A visible plate clamps a robot's shoulder housing into its pedestal and carries the two sensors that watch the arm's swing. With the shoulder axis as datum, the pedestal's outline is 84 mm in x by 120 mm in y, ends curved R58 and corners R3, its rim lying 0.2 mm below the housing's flange; the housing has a Ø75 boss through the middle, a Ø4 dowel at (0, −41.5) and M4 clamping screws on a 64 mm square, while the sensors need M2 threads at (±24.8, 47.8) and (±21.9, 40.3) for screws that reach 2.5 mm in, and Ø5.5 grommet holes for their leads at (±30.8, 41.2). Indoors, the arm tilts the housing with up to 12 N m; the yearly need is 150.

Everything here is a flat outline with holes, so I laser-cut 3 mm 6061, drill and tap the small holes afterwards, and anodise it red because it shows.

The plate follows the pedestal's outline but bears on the housing's flange, which stands 0.2 mm proud of the rim. The screws therefore clamp the housing and not the pedestal wall. A tilt of 12 N m over the 64 mm screw pitch is 190 N for a pair of screws, which the flange backs directly.

The middle hole is Ø75.4, 0.2 mm clear of the boss all round, and leaves 4.3 mm of metal at the narrowest sides. With that play at the boss, a Ø4.02 hole on the dowel keeps the sensors within about half a degree of their angle until the screws hold the plate. Three millimetres gives the M2 screws their full 2.5 mm of thread.

The model, in build123d:

```python
"""Top plate."""

import math
from build123d import *

AHEAD = -90
SHOULDER_SWING = 155
TRIP_PAST = 0.5  # degrees beyond its range at which a joint's flag breaks the beam
CLEAR = {2: 2.4, 2.5: 2.9, 3: 3.4, 4: 4.5, 5: 5.5}
SLIP = 0.02
BIG_DOWEL_D = 4
PED_W, PED_L, PED_H, PED_END_R, PED_CORNER_R = 84, 120, 123, 58, 3
BASE_T = 10
TIE_PITCH = 64
UNIT_PLAY = 0.2
TOP_T, TOP_DOWEL_Y = 3, -41.5
BOSS_D = 75
HOME_R = 49.5
HOME_FLAG_W = 6
HOME_ANGLE = SHOULDER_SWING + TRIP_PAST + math.degrees(math.asin(HOME_FLAG_W / 2 / HOME_R))
WIRE_HOLE_D = 5.5
SENSOR_HOLES = [(-4, 6), (4, 6)]
LEAD_BEND_Y = 14  # where a sensor's lead turns, past its tab
PED_TOP = BASE_T + PED_H
TOP_Z = PED_TOP + TOP_T
DOWN = (Align.CENTER, Align.CENTER, Align.MAX)


def grid(w, h, x=0, y=0):
    return [(x + i * w / 2, y + j * h / 2) for i, j in ((-1, -1), (1, -1), (1, 1), (-1, 1))]


def from_above(points, z):
    return [Pos(x, y, z) for x, y in points]


def drilled(places, d, depth):
    with Locations(*places):
        Cylinder(d / 2, depth, align=DOWN, mode=Mode.SUBTRACT)


def under_sensors(places, points):
    return [tuple((place * Pos(x, y)).position)[:2] for place in places for x, y in points]


TIES = grid(TIE_PITCH, TIE_PITCH)
HOME_SENSORS = [Rot(0, 0, AHEAD + side * HOME_ANGLE) * Pos(HOME_R, 0, TOP_Z) * Rot(0, 0, 90 + side * 90) for side in (-1, 1)]
HOME_SCREWS, HOME_WIRES = under_sensors(HOME_SENSORS, SENSOR_HOLES), under_sensors(HOME_SENSORS, [(0, LEAD_BEND_Y)])
AXIS = [(0, 0)]


def pedestal_plan():
    with BuildSketch() as plan:
        Rectangle(PED_W, PED_L + 1)
        for side in (-1, 1):
            with Locations((0, side * (PED_L / 2 - PED_END_R))):
                SlotCenterPoint((0, -side * PED_L / 2), (0, 0), 2 * PED_END_R, mode=Mode.INTERSECT)
        fillet([v for v in plan.vertices() if abs(v.X) > PED_W / 4], PED_CORNER_R)
    return plan.sketch


with BuildPart() as plate:
    extrude(pedestal_plan(), amount=TOP_T)
    drilled(from_above(AXIS, TOP_T), BOSS_D + 2 * UNIT_PLAY, TOP_T)
    drilled(from_above(TIES, TOP_T), CLEAR[4], TOP_T)
    drilled(from_above([(0, TOP_DOWEL_Y)], TOP_T), BIG_DOWEL_D + SLIP, TOP_T)
    drilled(from_above(HOME_WIRES, TOP_T), WIRE_HOLE_D, TOP_T)
    drilled(from_above(HOME_SCREWS, TOP_T), 2, TOP_T)

result = plate.part
```
